- Fixed axle of a tow tractor's rear wheel, carried on one side only.
- Datum: outer face of the chassis' wheel plate (z 0), z outward.
- The plate is 7.9 mm thick. It has an upright slot 20.1 mm wide, open below, whose round end centres the axle, and three 11 mm holes on a 64 mm circle. It can be reached from its inner side.
- Two bearings of 25 × 52 × 15 mm have their inner ends at z 20 and z 55, with a spacer between them. A 3 mm washer with a 21 mm bore and an M20 × 1.5 nut 10 mm high follow.
- The turning hub begins at z 14, with a bore of 46 mm there. Three screw heads turn with it and reach in to z 8, between 55 and 65 mm from the axis. Its closed cap leaves room to z 86.
- Load: 2,000 N upward at z 50, and 1,400 N sideways at the tyre's tread, 110 mm from the axis.
- 240 a year.

Everything here is round and shares one axis, so the axle is turned from C45 bar. Its highest stress is at the shoulder behind the inner bearing: 2,000 × 30 mm + 1,400 × 110 mm = 214 Nm on a 25 mm journal, or 140 MPa. A sharp corner there can more than triple that stress, past the 305 MPa or so at which normalised C45 yields. So the corner has a radius of 0.8 mm: it clears the bearing's own 1 mm corner and holds the rise to about 2.35 times, or 330 MPa. That is still too much for normalised C45, so the bar is bought quenched and tempered, which at this thickness yields at about 370 MPa.

A flange 88 mm across and 12 mm thick spreads the moment over the plate and stops 2 mm short of the hub. Its three M10 threads take screws from the plate's inner side, so wheel and axle go in as one unit. A pilot of 19.9 mm, 7 mm long, slides up the slot and finds the centre.

From flange to bearing the axle is 32 mm thick, which gives the inner ring its shoulder. The journal is 0.02 mm under size, so the rings slide on and the nut clamps them. The thread ends at z 85, 1 mm inside the cap.

The model, in build123d:

```python
"""Stub axle."""

import math
from build123d import *

def sin(angle):
    return math.sin(math.radians(angle))


def cos(angle):
    return math.cos(math.radians(angle))


def tan(angle):
    return math.tan(math.radians(angle))


def polar(radius, angles, centre=(0, 0)):
    return [(centre[0] + radius * cos(a), centre[1] + radius * sin(a)) for a in angles]


BEARING_SLIP = 0.02
AXLE_BOLTS = polar(32, (90, 210, 330))
AXLE_FLANGE = 12
AXLE_END = 85
WHEEL_BEARINGS, BEARING_6205 = (20, 55), (25, 33.6, 52, 15)
CAP_Z = WHEEL_BEARINGS[1] + BEARING_6205[3]
JOURNAL_R = (BEARING_6205[0] - BEARING_SLIP) / 2
SHOULDER_R = 0.8  # at the most stressed corner; clears the bearing's own corner of 1
AXLE_PROFILE = [(0, -7), (9.95, -7, 1), (9.95, 0), (44, 0, 1), (44, AXLE_FLANGE, 1), (16, AXLE_FLANGE), (16, WHEEL_BEARINGS[0], 0.3), (JOURNAL_R, WHEEL_BEARINGS[0]), (JOURNAL_R, CAP_Z - 0.5, 0.5), (10, CAP_Z - 0.5),
                (10, AXLE_END, 1.5), (0, AXLE_END)]


def level(z):
    return Plane.XY.offset(z)


def outline(corners):
    """A face through corners (u, v), or (u, v, radius) where one is rounded."""
    spots = [Vector(c[0], c[1]) for c in corners]
    bends = []
    for k, (corner, here) in enumerate(zip(corners, spots)):
        back, on = (spots[k - 1] - here).normalized(), (spots[(k + 1) % len(spots)] - here).normalized()
        radius, half = corner[2] if len(corner) > 2 else 0, back.get_angle(on) / 2
        crown = here + (back + on).normalized() * (radius / sin(half) - radius) if radius else None
        bends.append((here + back * (radius / tan(half)), crown, here + on * (radius / tan(half))))
    with BuildSketch() as sketch:
        with BuildLine():
            for (_, _, last), (first, crown, then) in zip(bends[-1:] + bends, bends):
                if (first - last).length > 1e-6:
                    Line(last, first)
                if crown is not None:
                    ThreePointArc(first, crown, then)
        make_face()
    return sketch.sketch


def chamfered(profile):
    """The points of a turned profile whose corners (r, z, chamfer) are broken."""
    out = []
    for k, corner in enumerate(profile):
        here = Vector(corner[:2])
        others = (profile[k - 1], profile[(k + 1) % len(profile)]) if len(corner) > 2 else ()
        out += [tuple(here + (Vector(o[:2]) - here).normalized() * corner[2])[:2] for o in others] or [corner]
    return out


def turned(profile, mode=Mode.ADD):
    revolve(Plane.XZ * outline(chamfered(profile)), Axis.Z, mode=mode)


def prism(plane, sketch, depth, mode=Mode.ADD):
    extrude(plane * sketch, depth, dir=plane.z_dir, mode=mode)


def boss(plane, points, diameter, length, mode=Mode.ADD):
    with BuildSketch() as circles:
        with Locations(*points):
            Circle(diameter / 2)
    prism(plane, circles.sketch, length, mode)


def drill(plane, points, diameter, depth):
    boss(plane, points, diameter, depth, Mode.SUBTRACT)


with BuildPart() as part:
    turned(AXLE_PROFILE)
    fillet([e for e in part.edges().filter_by(GeomType.CIRCLE) if abs(e.center().Z - WHEEL_BEARINGS[0]) < 0.01 and e.radius < JOURNAL_R + 0.01], SHOULDER_R)
    drill(level(0), AXLE_BOLTS, 10, AXLE_FLANGE)

result = part.part
```
